A brushed motor turns the sweeping roller of a robot vacuum cleaner through two gear stages, and this is the pinion on its shaft, running at about 8,400 rpm in a greased case, on a motor whose can may reach 70 C. Measured from the motor's face, the 2.3 mm shaft ends at 12 mm and has a flat 0.85 mm from its centre, with a knurl on the round beside it; the nylon wheel that the pinion drives lies between 8.1 and 12.6 mm, has 44 teeth of module 0.8, 20 degrees and a profile shift of -0.25, and turns 22.4 mm away, while the case's cover starts at 13 mm. The ratio of this stage is 3.67:1, a jammed roller asks 0.016 N m of the pinion, and one is needed for each of 100,000 robots a year.

A ratio of 3.67:1 against 44 teeth gives 12 teeth. A profile shift of +0.25 answers the wheel's -0.25, keeps the centre distance at 22.4 mm and thickens the small teeth at their roots.

Tooth load is only 0.016 N m / 4.8 mm = 3.3 N, so strength does not choose the material. The hot shaft does: a plastic bore creeps at 70 C and loses its press fit. Bronze keeps it, and runs well against nylon.

At this volume, pressing and sintering powder gives finished teeth without cutting. It asks for one straight section, so there is no hub or step. The bore is 2.28 mm, an interference of 0.02 mm, with a flat that takes the torque.

The pinion is 6 mm long although the wheel is 4.5 mm wide. The extra length lies toward the motor and raises the grip on the shaft from 3.9 to 5.4 mm.

The part in build123d (millimetres):

```python
"""Roller pinion. Its end toward the motor lies on z = 0, which is 6.6 mm from the motor's face; +z points away from the motor."""

import math
from build123d import *

DRAFT = 0.6
METAL_TIGHT = 0.02
SIDES = (-1, 1)  # the two flanks of a tooth
SHIFT, BACKLASH = 0.25, 0.1  # profile shift; backlash in modules, each gear
ROLLER_STAGES = [(0.8, 12, 44), (0.8, 12, 25)]


def polar(r, angle, about=(0, 0)):
    return about[0] + r * math.cos(math.radians(angle)), about[1] + r * math.sin(math.radians(angle))


def figure(points, r=0):
    with BuildSketch() as sketch:
        Polygon(*points, align=None)
        if r:
            fillet(sketch.vertices(), r)
    return sketch.sketch


def slab(x0, x1, y0, y1, r=0, grow=0):
    (x0, x1), (y0, y1) = sorted((x0, x1)), sorted((y0, y1))
    return figure([(x0 - grow, y0 - grow), (x1 + grow, y0 - grow), (x1 + grow, y1 + grow), (x0 - grow, y1 + grow)], r)


def discs(d, *places):
    with BuildSketch() as sketch:
        with Locations(*(places or [(0, 0)])):
            Circle(d / 2)
    return sketch.sketch


def flatted(d, flat):
    """A round with one flat, at that distance from its centre."""
    return discs(d) & slab(-d, flat, -d, d)


def prism(outline, start, end, draft=DRAFT, plane=Plane.XY):
    """The outline drawn from start to end along the plane's normal, narrowing by its draft."""
    with BuildPart() as drawn:
        extrude(outline, abs(end - start), dir=(0, 0, 1), taper=draft)
    solids = [solid if solid.center().Z * (end - start) > 0 else solid.mirror(Plane.XY) for solid in drawn.solids()]
    return Part(solids).moved(plane.location * Pos(0, 0, start))


def pad(*sizes, **words):
    add(prism(*sizes, **words))


def pocket(*sizes, **words):
    add(prism(*sizes, **words), mode=Mode.SUBTRACT)


def tip_r(module, count, shift):
    return module * (count / 2 + 0.95 + shift)


def teeth(module, count, shift):
    """An involute spur gear of 20 degrees with a tooth on +x."""
    pressure = math.radians(20)
    base, tip, root = module * count / 2 * math.cos(pressure), tip_r(module, count, shift), module * (count / 2 - 1.25 + shift)

    def half(r):
        roll = math.acos(min(base / r, 1))
        return math.degrees((math.pi / 2 + 2 * shift * math.tan(pressure) - BACKLASH) / count + math.tan(pressure) - pressure - math.tan(roll) + roll)

    foot = base if base > root + 0.1 * module else root
    flank, step, edges = [foot, (foot + tip) / 2, tip], 360 / count, []
    for k in range(count):
        rising, falling = ([polar(r, k * step + way * half(r)) for r in flank] for way in SIDES)
        edges += [Edge.make_three_point_arc(*rising), Edge.make_line(rising[-1], falling[-1]), Edge.make_three_point_arc(*reversed(falling))]
        gap = [falling[0], polar(root, k * step + half(root)), polar(root, (k + 1) * step - half(root)), polar(foot, (k + 1) * step - half(foot))]
        gap = gap if foot > root else gap[1:3]
        edges += [Edge.make_line(a, b) for a, b in zip(gap, gap[1:])]
    return Sketch([Face(Wire(edges))])


def pinion_teeth(stage):
    return teeth(stage[0], stage[1], SHIFT)


stage = ROLLER_STAGES[0]
hole = 2.3 - METAL_TIGHT
flat = 0.85
width = 6

with BuildPart() as gear:
    pad(pinion_teeth(stage), 0, width, 0)
    pocket(flatted(hole, flat), 0, width, 0)

result = gear.part
```
